One bearing of a punch press lies behind the belt guard, where no grease gun reaches. A thin pipe leads from it to the open side of the frame. The part wanted here ends that pipe and carries the grease nipple.

- Frame: a flat vertical wall of ductile iron, 20 mm thick
- Pipe: comes straight down, its axis 10.4 mm from the wall, and ends in a fitting with an M6 taper thread and a 10 mm hexagon
- Nipple: M6, with a 5.5 mm thread, to face straight out from the wall
- A hand gun is pushed on every shift and can reach about 400 bar
- The fitter must not be able to twist the pipe with the gun
- Dusty, oily surroundings
- Quantity: 60 a year

Grease has to turn a corner, from a nipple that faces outward to a pipe that goes up. Two crossed holes in a solid block do that. I saw it from S235 flat bar, drill and tap it in a jig and paint it; a casting would gain nothing at 60 a year.

The block is 50 mm long, 20 mm high and 25 mm deep. Both ways are 5 mm drillings with M6 threads 8 mm long. The upper one lies 10.4 mm from the wall, in line with the pipe, and each hole runs 4 mm past the other's axis so that they meet fully. At 25 mm depth the nipple's thread ends 3.6 mm short of the pipe's.

Two M6 screws, 32 mm apart, pass through on either side of the ports, so a push on the gun goes into the frame and the block can't turn. At 400 bar the 7 mm of steel beside the inlet thread sees 40 x (10² + 3²) / (10² - 3²) = 48 N/mm².

CAD program (CadQuery, mm):

```python
"""Grease block. It brings the nipple of the flywheel's bearing out from behind the belt guard.

The wall is at z = 0, z runs out from it, and -y is up.
"""

import cadquery as cq

WALL_Y = 205
GREASE_WAY = 5
NIPPLE_TAP = (6, 8)
COUNTER_PADS = (270, 210)  # faces of the right and left bearing bosses, from the middle of the press like WALL_Y; the pipe starts at the left one
GREASE_BLOCK = (50, 20, 25)
GREASE_SCREW_PITCH = 32
METRIC = {6: (1, 6.6, 10, 4, 5.2, (6.4, 12, 1.6))}

BEARING_NIPPLE = 5.4
GREASE_OUTLET = COUNTER_PADS[1] + BEARING_NIPPLE - WALL_Y

result = (
    cq.Workplane("XY")
    .box(*GREASE_BLOCK, centered=(True, True, False))
    .faces(">Z").workplane(origin=(0, 0, 0))
    .rarray(GREASE_SCREW_PITCH, 1, 2, 1)
    .hole(METRIC[6][1])
    .faces(">Z").workplane(origin=(0, 0, 0))
    .cboreHole(GREASE_WAY, *NIPPLE_TAP, depth=GREASE_BLOCK[2] - GREASE_OUTLET + 4)
    .faces("<Y").workplane(origin=(0, 0, GREASE_OUTLET))
    .cboreHole(GREASE_WAY, *NIPPLE_TAP, depth=GREASE_BLOCK[1] / 2 + 4)
)
```
